Four trailing wheel arms on one side of a tracked vehicle need a frame member to hold the hull-side ends of their pins. From the rear pivot, x forward, pivots repeat every 109 mm, and each has a stop pin at (-62, 16.5) and hull posts with 10 mm stems at (-32, 48) and (-72, 28); all pins end in spigots 5.8 mm across and 1.8 mm long, with M4 threads. Wheels of 58 mm swing on 59 mm arms from 40° to 20° below level, in line with this part, the end wheels are an 80 mm sprocket at (373, 39) and a 78 mm idler at (-148, 39), or on the vehicle's other side a sprocket at (-137, 39) and an idler at (384, 39), and the idler can slide 16 mm nearer, and a track skid needs M3 fixings at (-32, 62), (118, 62) and (268, 62). A pivot loads it with 455 N, in grit and splashes, and 600 are needed a year.

All the interfaces lie in one plane, so this is a flat laser-cut plate, with no bends to upset the pin positions. I choose 2 mm S235. It is thicker than the 1.8 mm spigots, so each pin's screw clamps the plate and not the spigot's end. The bearing pressure is 455 / (5.8 x 1.8) = 44 MPa.

Pin holes are 6 mm. Post holes are 10.3 mm, so the plate slides onto all eight stems together.

Arches along the lower edge follow the wheels and clear them by under 3 mm at full lift. That keeps metal above each wheel, but grit can scrape there. The front edge curves back from the end wheel.

Windows take out weight between the holes. Three ears on the top edge carry the skid's fixings. Powder coating is masked at the fits.

The part in CadQuery (millimetres):

```python
"""Inner plate. x points forward and y up; the rear pivot lies at (-118.3, 72.9), and z = 0 is the middle of the thickness."""

import math
import cadquery as cq

CLINCH = {3: (4.2, 6.3, 1.5), 4: (5.4, 7.9, 2), 5: (6.4, 8.7, 2)}  # hole, body, height
BELT = 2.5
TREAD = 3.5
WHEEL_D = 58
WHEEL_Z, WHEEL_PITCH = WHEEL_D / 2 + BELT + TREAD, 109
WHEEL_X = [(k - 1.5) * WHEEL_PITCH for k in range(4)]
ARM_L = 59
ARM_DROOP = 40
AXLE_AT = (-ARM_L * math.cos(math.radians(ARM_DROOP)), -ARM_L * math.sin(math.radians(ARM_DROOP)))
PIVOT_X, PIVOT_Z = [x - AXLE_AT[0] for x in WHEEL_X], WHEEL_Z - AXLE_AT[1]
ANCHOR_AT = (-32, 48)
BUFFER_AT = (-62, 16.5)
POST_AT = (-72, 28)
FRAME_T = 2
FRAME_TOP = 57
FRAME_REAR = -80
PILOT_HOLE = 6
POST_STEM = 10
SKID_SCREWS = [(x, 135) for x in (-150, 0, 150)]
SKID_EAR = 12
FRAME_WINDOWS = [  # rear station first
    [(-52, 28), (-44, 22), (-42, 14), (-28, 18), (-3, 16), (15, 8), (23, 18), (16, 30), (-21, 30), (-28, 23)],
    [(-54, 30), (-53, 25), (-20, 22), (1, 11), (6, 19), (-7, 32)],
    [(-38, 27), (-27, 22), (-12, 13), (-3, 12), (0, 19), (-7, 31), (-35, 31)],
    [(-63, 23), (-49, 23), (-31, 21), (-41, 28), (-55, 29)],
]


def at_pivots(*places):
    return [(x + dx, PIVOT_Z + dz) for dx, dz in places for x in PIVOT_X]


pin_hole = PILOT_HOLE
post_hole = POST_STEM + 0.3

at = lambda k, dx, dz: (PIVOT_X[k] + dx, PIVOT_Z + dz)
base = cq.Workplane("XY", origin=(0, 0, -FRAME_T / 2))

outline = base.moveTo(*at(3, -5, -5))
for k in (3, 2, 1, 0):
    onward = [at(k, -76, 10), at(k - 1, 5, -4), at(k - 1, -5, -5)] if k else [at(0, FRAME_REAR, 14), at(0, FRAME_REAR, FRAME_TOP)]
    outline = outline.threePointArc(at(k, -30, 6.5), at(k, -58, 12))
    for point in [at(k, -68, 9.5), at(k, -72, 8), *onward]:
        outline = outline.lineTo(*point)
frame = (
    outline.lineTo(*at(3, -24, FRAME_TOP))
    .lineTo(*at(3, -24, 34))
    .threePointArc(at(3, -11, 21), at(3, -1, 4))
    .close()
    .extrude(FRAME_T)
    .edges("|Z")
    .edges(">Y")
    .fillet(6)
)

bosses = base.pushPoints(at_pivots((0, 0))).circle(7.5).extrude(FRAME_T)
ears = (  # ears for the skid
    base.pushPoints([(x, z - SKID_EAR / 4) for x, z in SKID_SCREWS])
    .slot2D(1.5 * SKID_EAR, SKID_EAR, 90)
    .extrude(FRAME_T)
)
frame = frame.union(bosses).union(ears)

for k, window in enumerate(FRAME_WINDOWS):
    opening = base.polyline([at(k, *p) for p in window]).close().extrude(FRAME_T).edges("|Z").fillet(1)
    frame = frame.cut(opening)

slots = (
    base.pushPoints([at(k, ANCHOR_AT[0] + WHEEL_PITCH / 2, 46) for k in range(3)])
    .slot2D(WHEEL_PITCH - 22, 8)
    .extrude(FRAME_T)
)
frame = frame.cut(slots)

for places, diameter in [
    (SKID_SCREWS, CLINCH[3][0]),
    ([at(1, -62, 36), at(2, -62, 36)], 3),
    (at_pivots((0, 0), BUFFER_AT), pin_hole),
    (at_pivots(ANCHOR_AT, POST_AT), post_hole),
]:
    frame = frame.cut(base.pushPoints(places).circle(diameter / 2).extrude(FRAME_T))

result = frame
```
